- Outermost of the flat layers that form an arm; the arm carries a robot's horn shaft.
- Datum (mm): the shaft's axis, x rearward, z up.
- Next layer inward: lies flat against this one for good, with a 21 hole round the axis. The shaft's end, 7.94 across, stops 1 short of this piece, which must limit its float.
- Two 3 mm pins line up the layers: (41, −46) and (139, −69).
- Floor plate: top at z −83, front edge at x 28, 3 thick. Its slots take tabs 35 long at x 80.5 and 30 long at x 147.
- Roof plate: z −23 to −20, from x 116.5 rearward.
- Two M3 lock nuts at (73.1, −33.0) and (78.6, −16.3) reach into this layer and need a socket.
- A 100 N knock lands on the outside, at the axis.
- Twenty a year.

The knock lands where nothing backs the sheet but a 21 mm hole. Taken as a strip of that width, 3 mm acrylic sees 100 x 21 / 4 / (21 x 3² / 6) = 17 MPa, against about 70. So the piece stays closed at the axis, and the same closed face stops the shaft.

It is black acrylic, laser-cut and cemented to its neighbour.

The nose is an arc of 23 mm radius, which leaves a cemented band 12.5 mm wide round the hole. From there the back slopes down at 20° and then curves to the root at x 166. It passes the roof plate with about 1 mm to spare.

The long foot rests on the floor plate, and two 3 mm tabs with 0.5 mm lead-ins stand in its slots.

Pin holes are 3.2 mm. The two nut wells are 9.5 mm, so a socket reaches the nuts after the layers are cemented.

The part in OpenSCAD (millimetres):

```openscad
// Arm cover layer, drawn flat about the shaft's axis: x rearward, y up (the brief's z), thickness along z.
//
// HORN_X and HORN_Z are that axis in the robot's own coordinates, in which the plates, knee, root, tabs and pins are given too.

$fn = 96;
eps = 0.01;

SHEET = 3;  // every plate, panel and layer
TAB_LEAD = 0.5;
AXLE_Z = 51;
GAP = 60;  // between the plates
DECK_TOP = AXLE_Z - GAP / 2;
FRONT_X = -196;
HORN_X = -224;  // the weapon shaft
HORN_Z = 104;
NOSE_R = 23;
BACK_SLOPE = 20;
KNEE_X = -127;
KNEE_R = 25;
BACK_R = 190;
ROOT_X = -58;
ARM_TABS = [[-143.5, 35], [-77, 30]];  // middle, length
ARM_PINS = [[-183, 58], [-85, 35]];  // x and z of the pins on which the layers are stacked
NUT_WELL = 9.5;  // takes the socket for the weapon motor's nuts
MODULE = 1.5;
GEAR_TEETH = 54;
PINION_TEETH = 25;
CENTRES = MODULE * (GEAR_TEETH + PINION_TEETH) / 2;
MESH_ANGLE = 18;
STACK_PIN_HOLE = 3.2;
TT_HOLE_X = -20.5;
TT_HOLE_Y = 8.75;
SIDES = [1, -1];
ARC_STEPS = 64;

function polar(length, degrees) = length * [cos(degrees), sin(degrees)];

function arc(centre, r, from, to) =
    [for (i = [0 : ARC_STEPS]) centre + polar(r, from + (to - from) * i / ARC_STEPS)];

function direction(v) = atan2(v.y, v.x);

// A tab with lead-ins that stands down from an edge.
module tab(middle, edge, length) {
    half = length / 2;
    tip = edge - SHEET;
    translate([middle, 0])
        polygon([
            [-half, edge], [half, edge], [half, tip + TAB_LEAD], [half - TAB_LEAD, tip],
            [TAB_LEAD - half, tip], [-half, tip + TAB_LEAD]
        ]);
}

// Outline of the layer, which reaches round the shaft.
module arm_outline() {
    foot = DECK_TOP - HORN_Z;
    toe = FRONT_X - HORN_X;
    root = [ROOT_X - HORN_X, foot];
    crown_angle = 90 - BACK_SLOPE;
    crown = polar(NOSE_R, crown_angle);
    knee_x = KNEE_X - HORN_X;
    knee = [knee_x, crown.y - (knee_x - crown.x) * tan(BACK_SLOPE)];
    chin_angle = 360 + atan2(foot, toe) - acos(NOSE_R / norm([toe, foot]));

    // centre of the arc from root to knee
    chord = knee - root;
    back = (root + knee) / 2
        + sqrt(pow(BACK_R, 2) - pow(norm(chord) / 2, 2)) * [-chord.y, chord.x] / norm(chord);

    // centre of the knee's fillet, tangent to the straight back and to that arc
    across = polar(1, crown_angle);
    along = polar(1, -BACK_SLOPE);
    depth = NOSE_R - KNEE_R;
    bend = depth * across
        + (back * along + sqrt(pow(BACK_R - KNEE_R, 2) - pow(back * across - depth, 2))) * along;
    bend_angle = direction(bend - back);

    polygon(concat(
        [[toe, foot]],
        arc(back, BACK_R, direction(root - back), bend_angle),
        arc(bend, KNEE_R, bend_angle, crown_angle),
        arc([0, 0], NOSE_R, crown_angle, chin_angle)
    ));
    for (t = ARM_TABS)
        tab(t[0] - HORN_X, foot, t[1]);
}

difference() {
    linear_extrude(SHEET)
        arm_outline();

    for (p = ARM_PINS)
        translate([p[0] - HORN_X, p[1] - HORN_Z, -eps])
            cylinder(d = STACK_PIN_HOLE, h = SHEET + 2 * eps);

    // motor in arm
    translate([CENTRES * cos(MESH_ANGLE), -CENTRES * sin(MESH_ANGLE), -eps])
        rotate(180 - MESH_ANGLE)
            for (side = SIDES)
                translate([TT_HOLE_X, side * TT_HOLE_Y, 0])
                    cylinder(d = NUT_WELL, h = SHEET + 2 * eps);
}
```
